A light-measuring instrument has a hinged lid that must shut out room light. This part is the soft seal in the lid.

Datum: centre of the lid's groove, on the groove's floor; x across, y toward the hinges.
- The floor lies between rectangles of 477 x 229 mm outside and 454 x 199 mm inside, with corner radii of 9 and 6 mm and small fillets along both walls. The groove is at least 8.5 mm deep.
- A fixed rib, 472 x 217 mm outside and 458 x 203 mm inside, with corner radii of 13 and 7 mm, enters the groove. With the lid shut it stops 3.7 mm from the floor.
- The closing force can spare 40 N for the whole seal.
- Four 7 mm holes in the floor, at y = 107 and x = ±122 and ±171, give access to screws. The seal must cover them, and come off for service.
- Needed: 100 a year.

The seal must yield a long way under little force, so it is soft open-cell sponge, black to stop the light, and laser cut from 6 mm sheet. The rib sinks 6 - 3.7 = 2.3 mm into it, or 38 %. Sponge of this kind presses back with about 3 kPa; over the rib's 9,450 mm² that is 28 N at most, within the 40 N.

The ring measures 474 x 226 mm outside and 457 x 202 mm inside. It stays clear of the groove's fillets and reaches at least 0.5 mm past the rib on every side. Its long strips are 12 mm wide and cover the 7 mm holes with 2.5 mm to spare at each edge. Both long strips are alike, so the ring fits either way round. It is one closed piece, so no joint lets light through. A self-adhesive face holds it and lets it be peeled off.

The model, in build123d:

```python
"""Gasket. The origin lies on the lid's hinge line, with y away from the hinges. The groove's centre is at y = 150.5, and its floor at z = -7, on top of the sponge."""

from build123d import *

UP = (0, 0, 1)
MOUTH_U = 150.5  # the groove's centre, from the hinge line
GROOVE_W = -7
PANEL_R = 6
GASKET_T, GASKET_OUT, GASKET_IN = 6, (474, 226), (457, 202)  # open-cell polyurethane, 3 kPa; the rib sinks 2.3 into it, with about 26 N


def slab(size, r, z0, z1, at=(0, 0), mode=Mode.ADD):
    """A rectangle with round corners, from z0 to z1."""
    with BuildSketch(Plane.XY.offset(z0), mode=Mode.PRIVATE) as outline, Locations(at):
        RectangleRounded(*size, r)
    extrude(Plane.XY.offset(z0) * outline.sketch_local, z1 - z0, dir=UP, mode=mode)


with BuildPart() as gasket:
    slab(GASKET_OUT, 8, GROOVE_W - GASKET_T, GROOVE_W, (0, MOUTH_U))
    slab(GASKET_IN, PANEL_R + 1.5, GROOVE_W - GASKET_T, GROOVE_W, (0, MOUTH_U), Mode.SUBTRACT)

result = gasket.part
```
